A small two-wheeled robot needs a spine that joins its motors to a loose 16 mm glass marble, its third foot, which rolls on the ground 50 mm behind the axle. With y rearward and z up from the floor under the axle's middle, the spine sits between gearboxes whose inner faces are at x ±16, on two spacers 5 mm across and 32 mm long at y ±8.75, z 40.3; it carries a 120 g battery box from y 13.6 to 32.6 at z 15.1, and a 200 g phone whose lower edge rests at z 25.5, from y 34.5 to 42.1, also when the robot is lifted by its motors. The enclosure's front wall ends at y −14.5 and its rear wall, whose lower edge is at z 15.1, at y 34.5, 1.7 mm motor leads must get out sideways near the front, and 3,000 are needed a year.

Lifted by the motors, the tail carries 1.96 N at y 38 and 1.2 N at y 23. That is about 60 N·mm just behind the motors, which would stress a flat card strip 26 mm wide to over 6 MPa. I fold the sides up into a channel 12 mm deep, which brings it to 0.54 MPa. It is one die-cut blank of 1.5 mm card, with the flutes running lengthwise.

Each side is a single wall: a leg on the spacers in front, a rail under the battery box, and an ear under the phone. Spacer holes are 4.9 mm, so the card grips them. A notch in each leg lets the leads out.

The marble hangs in a 15 mm hole in the floor. The tail folds up and over it as a deck, where an 11.5 mm hole seats it. The deck's own ears stand inside the outer ones, with a hole through each pair for an M3 screw, and its tongue keeps the rails apart under the box.

CAD program (CadQuery, mm):

```python
"""Chassis. A channel from the motors to the marble, and a tail that folds over the marble and is locked by its ears."""

from math import cos, radians, sin, sqrt
import cadquery as cq

CARD = 1.5  # E-flute corrugated board, drawn solid
FOLD_R = 1.5  # inside radius of every crease
FOLD = FOLD_R + CARD
CARD_PLAY = 0.3  # between panels that slide past each other
BOLT_HOLE = 3.2
SLIT_W, SLIT_L, SLIT_PITCH = 1.0, 4.5, 9.0  # perforation along the long creases
WHEEL_D = 40.0
AXLE_Z = WHEEL_D / 2
SPACER_D = 5.0
SPACER_L = 32.0
SEAT_GRIP = 0.1
FRONT_Y, REAR_Y = -16.0, 34.5
SHAFT_HOLE = 8.0
MOUNT_PITCH, MOUNT_UP = 17.5, 20.3
PEG_D, PEG_UP = 4.0, 11.0
MOUNT_Z = AXLE_Z + MOUNT_UP
LEG_X = SPACER_L / 2
FLOOR_Z = 3.0
FLOOR_HALF = LEG_X - FOLD
SKID_Y = FRONT_Y + CARD + CARD_PLAY  # the floor's front edge, which meets the ground first when the robot pitches forward
LEG_HALF, LEG_TOP = 13.4, 46.0
LEAD_NOTCH = (-8.0, 10.0)  # in each leg, for a motor's leads: back to y, up to z
SPARE_LEAD_HOLE = 10.0
BALL_D, BALL_Y = 16.0, 50.0
BALL_HOLE, SEAT_HOLE = 15.0, 11.5
DECK_Z = round(BALL_D / 2 + sqrt(BALL_D**2 - SEAT_HOLE**2) / 2, 1)
DECK_TOP = DECK_Z + CARD
INNER_EAR_X = LEG_X - CARD - 0.04
DECK_HALF = INNER_EAR_X - FOLD
TAIL_Y = BALL_Y + 12
TONGUE_Y, TONGUE_HALF = (19.0, 31.5), LEG_X - CARD - CARD_PLAY
EAR_Y, EAR_TOP, EAR_R = (REAR_Y + CARD_PLAY, TAIL_Y - FOLD), 25.5, 8.0
EAR_SCREW_Y, EAR_SCREW_Z = BALL_Y, 20.0


def rounded(corners):
    """An outline through corners (u, v) or (u, v, radius)."""
    outline = cq.Sketch().face(cq.Wire.makePolygon([cq.Vector(c[0], c[1], 0) for c in corners], close=True))
    for u, v, r in (c for c in corners if len(c) == 3):
        outline = outline.vertices(cq.selectors.NearestToPointSelector((u, v, 0))).fillet(r).reset()
    return outline


def both_sides(half):
    """The corners of a symmetric outline, from those of its +u half."""
    return half + [(-c[0], *c[1:]) for c in reversed(half)]


def crease(workplane, centre, start, sweep):
    """The section of a crease about centre, from the direction start through sweep degrees."""

    def at(radius, turn):
        angle = radians(start + turn)
        return (centre[0] + radius * cos(angle), centre[1] + radius * sin(angle))

    return (
        workplane.moveTo(*at(FOLD_R, 0))
        .lineTo(*at(FOLD, 0))
        .threePointArc(at(FOLD, sweep / 2), at(FOLD, sweep))
        .lineTo(*at(FOLD_R, sweep))
        .threePointArc(at(FOLD_R, sweep / 2), at(FOLD_R, 0))
        .close()
    )


def motor_holes(panel, bolt, peg):
    """A gearmotor's hole pattern: shaft, peg and two bolts. Here the spacers sit in the bolt holes, and the other two stay empty."""
    return (
        panel.push([(0, AXLE_Z)])
        .circle(SHAFT_HOLE / 2, mode="s")
        .reset()
        .push([(0, AXLE_Z + PEG_UP)])
        .circle(peg / 2, mode="s")
        .reset()
        .push([(-MOUNT_PITCH / 2, MOUNT_Z), (MOUNT_PITCH / 2, MOUNT_Z)])
        .circle(bolt / 2, mode="s")
        .reset()
    )


FLOOR_SLITS = [k * SLIT_PITCH for k in range(4)]


def floor_panel():
    panel = rounded(both_sides([(FLOOR_HALF, SKID_Y, 2), (FLOOR_HALF, TAIL_Y - FOLD)]))
    panel = panel.push([(0, 0)]).circle(SPARE_LEAD_HOLE / 2, mode="s").reset()
    return panel.push([(0, BALL_Y)]).circle(BALL_HOLE / 2, mode="s").reset()


def flank_panel():
    """Leg, rail and outer ear in one wall; the rail stiffens the floor, and the battery box stands on it."""
    root, (notch_y, notch_z) = FLOOR_Z + FOLD, LEAD_NOTCH
    panel = rounded([(notch_y, root), (EAR_Y[1], root), (EAR_Y[1], EAR_TOP, EAR_R), (EAR_Y[0], EAR_TOP, 2), (EAR_Y[0], DECK_TOP), (LEG_HALF, DECK_TOP),
                     (LEG_HALF, LEG_TOP, 3), (-LEG_HALF, LEG_TOP, 3), (-LEG_HALF, notch_z, 1.5), (notch_y, notch_z, 1.5)])
    panel = motor_holes(panel, SPACER_D - SEAT_GRIP, PEG_D)
    return panel.push([(EAR_SCREW_Y, EAR_SCREW_Z)]).circle(BOLT_HOLE / 2, mode="s").reset()


def ear_panel():
    panel = rounded([(EAR_Y[0], DECK_Z + FOLD), (EAR_Y[1], DECK_Z + FOLD), (EAR_Y[1], EAR_TOP, EAR_R), (EAR_Y[0], EAR_TOP, 2)])
    return panel.push([(EAR_SCREW_Y, EAR_SCREW_Z)]).circle(BOLT_HOLE / 2, mode="s").reset()


def deck_panel():
    panel = rounded(both_sides([(TONGUE_HALF, TONGUE_Y[0], 3), (TONGUE_HALF, TONGUE_Y[1], 1), (DECK_HALF, TONGUE_Y[1]), (DECK_HALF, TAIL_Y - FOLD)]))
    return panel.push([(0, BALL_Y)]).circle(SEAT_HOLE / 2, mode="s").reset()


def tail_panel():
    return rounded(both_sides([(FLOOR_HALF, FLOOR_Z + FOLD), (FLOOR_HALF, DECK_TOP - FOLD)]))


chassis = cq.Workplane("YZ", origin=(LEG_X - CARD, 0, 0)).placeSketch(flank_panel()).extrude(CARD)
chassis = chassis.union(
    crease(cq.Workplane("XZ", origin=(0, LEAD_NOTCH[0], 0)), (FLOOR_HALF, FLOOR_Z + FOLD), -90, 90).extrude(-(EAR_Y[1] - LEAD_NOTCH[0]))
)
slit = cq.Workplane("XY").box(2 * FOLD, SLIT_L, SLIT_W, centered=(False, True, True)).rotate((0, 0, 0), (0, 1, 0), 45)
for y in FLOOR_SLITS:
    chassis = chassis.cut(slit.translate((FLOOR_HALF, y, FLOOR_Z + FOLD)))
ear = cq.Workplane("YZ", origin=(INNER_EAR_X - CARD, 0, 0)).placeSketch(ear_panel()).extrude(CARD)
ear = ear.union(
    crease(cq.Workplane("XZ", origin=(0, EAR_Y[0], 0)), (DECK_HALF, DECK_Z + FOLD), -90, 90).extrude(-(EAR_Y[1] - EAR_Y[0]))
)
chassis = chassis.union(ear)
chassis = chassis.mirror("YZ", union=True)
chassis = (
    chassis.union(cq.Workplane("XY", origin=(0, 0, FLOOR_Z)).placeSketch(floor_panel()).extrude(CARD))
    .union(crease(cq.Workplane("YZ"), (TAIL_Y - FOLD, FLOOR_Z + FOLD), -90, 90).extrude(FLOOR_HALF, both=True))
    .union(cq.Workplane("XZ", origin=(0, TAIL_Y, 0)).placeSketch(tail_panel()).extrude(CARD))
    .union(crease(cq.Workplane("YZ"), (TAIL_Y - FOLD, DECK_TOP - FOLD), 0, 90).extrude(DECK_HALF, both=True))
    .union(cq.Workplane("XY", origin=(0, 0, DECK_Z)).placeSketch(deck_panel()).extrude(CARD))
)

result = chassis
```
